The housing swings in a robot's fork and holds the tool's motor and reducer. Datum: wrist centre; X toward the tool, Y along the pivot.

- Fork cheeks at Y = ±44.6.
- Drive side: reducer output, 48 mm in diameter, face at Y = 35, eight M4 threads 7 mm deep on 36 mm. Its fixed 63 mm nose ends at Y = 39.
- Idle side: bearing 52 mm outside, Y = −40 to −33. Two 5 mm leads enter through its middle.
- Fixed stop pin, 8 mm in diameter, 38 mm behind the pivot, reaching in to Y = −37. Travel is −100° to +120°, with 3° overrun.
- Front at X = 60: adapter spigot 57.96 mm, 6 mm long; six M4 screws on 71 mm. The attached motor is 40 mm square and reaches back to X = −34.
- Loads: 25 N m static and 70 N m peak about the pivot.
- Welding cell; make 400 yearly.

A motor 88 mm long has to sit across the pivot, so the housing is a 96 mm drum with an 80 mm barrel, cast in A356 round one core. The drum's wall is about 7 mm. Its ends are milled at Y = ±41, which leaves 3.6 mm to each cheek.

The motor enters through the 58 mm front bore, which also centres the adapter. A 45 mm cutter reaches through the idle side and faces the inner wall of the drive side. That leaves 9.5 mm under eight M4 heads. They hold 8 × 6,000 × 0.15 × 0.018 = 130 N m by friction, against 70 N m.

The idle end has a 51.98 mm press seat for the bearing. The aluminium outgrows the steel ring by about 0.0005 mm per degree, so 40° of warming frees the 0.02 mm press; the ring therefore goes in with retaining compound. Outside the seat runs a curved groove, 10 mm wide and 5 mm deep, whose ends meet the stop pin 3° beyond each end of travel. The groove clears the pin's tip by 1 mm.

The part in CadQuery (millimetres):

```python
"""Wrist housing."""

import math
import cadquery as cq

FLANGE_X = 105  # wrist centre to the tool face
RANGE_5 = (-100, 120)
OVERRUN = 3  # degrees from each end of travel to the stop
ZERO_HOLE = 3  # two holes line up across each joint at its zero and take the pins of a gauge
STOCK = 3
LEAD_IN = 0.8
PITCH = {4: 0.7}
CLEAR = {4: 4.5}

WRIST_BEARING_OD, WRIST_BEARING_WIDTH = 52, 7
FLAT_FLANGE = 6
FLAT_PCD = 71
FLAT_BODY = 63
FLAT_NOSE = 14
FLAT_FACE = 18
FLAT_OUTPUT = 48
FLAT_OUTPUT_PCD = 36
BEAM_FLOOR = 53
STOP_5_PIN, STOP_5_R, STOP_5_GROOVE = (8, 16), 38, (10, 5)  # a pin in the fork's idle cheek runs in a groove of the housing
WRIST_R, WRIST_HALF, WRIST_BARREL, WRIST_BORE, WRIST_ROOM_R, WRIST_ROOM_HALF = 48, 41, 80, 58, 41, 25.5
PRESS = 0.02  # interference of the bearing's outer ring
TOOL_THICK = 14
SEAT_6_X = FLANGE_X - TOOL_THICK - FLAT_FACE
ADAPTER = 7
WRIST_FACE = SEAT_6_X - FLAT_FLANGE - ADAPTER


def polar(r, angle):
    return r * math.cos(math.radians(angle)), r * math.sin(math.radians(angle))


OUTPUT_5_Y = BEAM_FLOOR - FLAT_FACE
WRIST_SHOULDER, WRIST_SPOT_FACE = 47, 45
STOP_5_PLAY = math.degrees((STOP_5_GROOVE[0] - STOP_5_PIN[0]) / 2 / STOP_5_R)  # the pin runs this far past the centre of the groove's end
STOP_5_ENDS = 180 + RANGE_5[0] - OVERRUN + STOP_5_PLAY, 180 + RANGE_5[1] + OVERRUN - STOP_5_PLAY


def wrist_body():
    """The drafted drum across the wrist and the barrel along it, faced to length."""
    half, r = WRIST_HALF + STOCK + 0.5, WRIST_R
    drum = (
        cq.Workplane("XY")
        .polyline([(0, -half), (r - 1, -half), (r, 0), (r - 1, half), (0, half)])
        .close()
        .revolve(360, (0, 0), (0, 1))
        .edges(">Y or <Y")
        .fillet(8.5)
        .intersect(cq.Workplane("XY").box(4 * r, 2 * WRIST_HALF, 4 * r))
    )
    barrel = cq.Workplane("YZ").circle(WRIST_BARREL / 2).extrude(WRIST_FACE)
    return drum.union(barrel)


def wrist_core():
    """The cast room inside the drum."""
    half = WRIST_ROOM_HALF - 2
    return (
        cq.Workplane("XZ", origin=(0, half, 0))
        .circle(WRIST_ROOM_R)
        .extrude(2 * half + 4)
        .edges("%CIRCLE")
        .fillet(3)
    )


# Drive side: room for the reducer's body and the seat of its output
nose_y = BEAM_FLOOR - FLAT_NOSE - 0.5
body_r, output_r = FLAT_BODY / 2 + 1, FLAT_OUTPUT / 2
drive = (
    cq.Workplane("XY")
    .polyline([
        (0, WRIST_HALF),
        (body_r, WRIST_HALF),
        (body_r, nose_y),
        (output_r + LEAD_IN, nose_y),
        (output_r, nose_y - LEAD_IN),
        (output_r, OUTPUT_5_Y),
        (0, OUTPUT_5_Y),
    ])
    .close()
    .revolve(360, (0, 0), (0, 1))
)

# Idle side: bearing seat, shoulder and the spot face across the room
bearing_r = (WRIST_BEARING_OD - PRESS) / 2
bearing_y = -WRIST_HALF + WRIST_BEARING_WIDTH + 1
idle = (
    cq.Workplane("XY")
    .polyline([
        (0, -WRIST_HALF),
        (bearing_r + LEAD_IN, -WRIST_HALF),
        (bearing_r, -WRIST_HALF + LEAD_IN),
        (bearing_r, bearing_y),
        (WRIST_SHOULDER / 2, bearing_y),
        (WRIST_SHOULDER / 2, -WRIST_HALF + 16),
        (WRIST_SPOT_FACE / 2, -WRIST_HALF + 16),
        (WRIST_SPOT_FACE / 2, WRIST_ROOM_HALF),
        (0, WRIST_ROOM_HALF),
    ])
    .close()
    .revolve(360, (0, 0), (0, 1))
)

# Front: the cored bore and its machined seat
bore_r = WRIST_BORE / 2
front = (
    cq.Workplane("XY")
    .polyline([
        (26, 0),
        (26, bore_r - 2),
        (WRIST_FACE - 32, bore_r - 2),
        (WRIST_FACE - 32, bore_r),
        (WRIST_FACE - LEAD_IN, bore_r),
        (WRIST_FACE, bore_r + LEAD_IN),
        (WRIST_FACE, 0),
    ])
    .close()
    .revolve(360, (0, 0), (1, 0))
)

# Groove of the stop pin
start, end = STOP_5_ENDS
middle = (start + end) / 2
groove_r = STOP_5_GROOVE[0] / 2
inner, outer = STOP_5_R - groove_r, STOP_5_R + groove_r
(sx, sy), (ex, ey) = polar(STOP_5_R, start), polar(STOP_5_R, end)
(sdx, sdy), (edx, edy) = polar(groove_r, start - 90), polar(groove_r, end + 90)
groove = (
    cq.Workplane("XZ", origin=(0, -WRIST_HALF, 0))
    .moveTo(*polar(outer, start))
    .threePointArc(polar(outer, middle), polar(outer, end))
    .threePointArc((ex + edx, ey + edy), polar(inner, end))
    .threePointArc(polar(inner, middle), polar(inner, start))
    .threePointArc((sx + sdx, sy + sdy), polar(outer, start))
    .close()
    .extrude(STOP_5_GROOVE[1], both=True)
)

output_5_holes = (
    cq.Workplane("XZ", origin=(0, OUTPUT_5_Y, 0))
    .polarArray(FLAT_OUTPUT_PCD / 2, 22.5, 360, 8)
    .circle(CLEAR[4] / 2)
    .extrude(OUTPUT_5_Y - WRIST_ROOM_HALF)
)

# A thread is plain, with its drilled run-out below
case_6 = cq.Workplane("YZ", origin=(WRIST_FACE, 0, 0)).polarArray(FLAT_PCD / 2, 30, 360, 6)
case_6_threads = case_6.circle(4 / 2).extrude(-11)
case_6_pilots = (
    cq.Workplane("YZ", origin=(WRIST_FACE, 0, 0))
    .polarArray(FLAT_PCD / 2, 30, 360, 6)
    .circle((4 - PITCH[4]) / 2)
    .extrude(-(11 + 3 * PITCH[4]))
)

drum_zero = (
    cq.Workplane("XY", origin=(0, WRIST_HALF - 10, WRIST_R - 0.5))
    .circle(ZERO_HOLE / 2)
    .extrude(-ZERO_HOLE)
)
barrel_zero = (
    cq.Workplane("XZ", origin=(WRIST_FACE - 6, -WRIST_BARREL / 2, 0))
    .circle(ZERO_HOLE / 2)
    .extrude(-ZERO_HOLE)
)

result = (
    wrist_body()
    .cut(wrist_core())
    .cut(drive)
    .cut(idle)
    .cut(front)
    .cut(groove)
    .cut(output_5_holes)
    .cut(case_6_threads)
    .cut(case_6_pilots)
    .cut(drum_zero)
    .cut(barrel_zero)
)
```
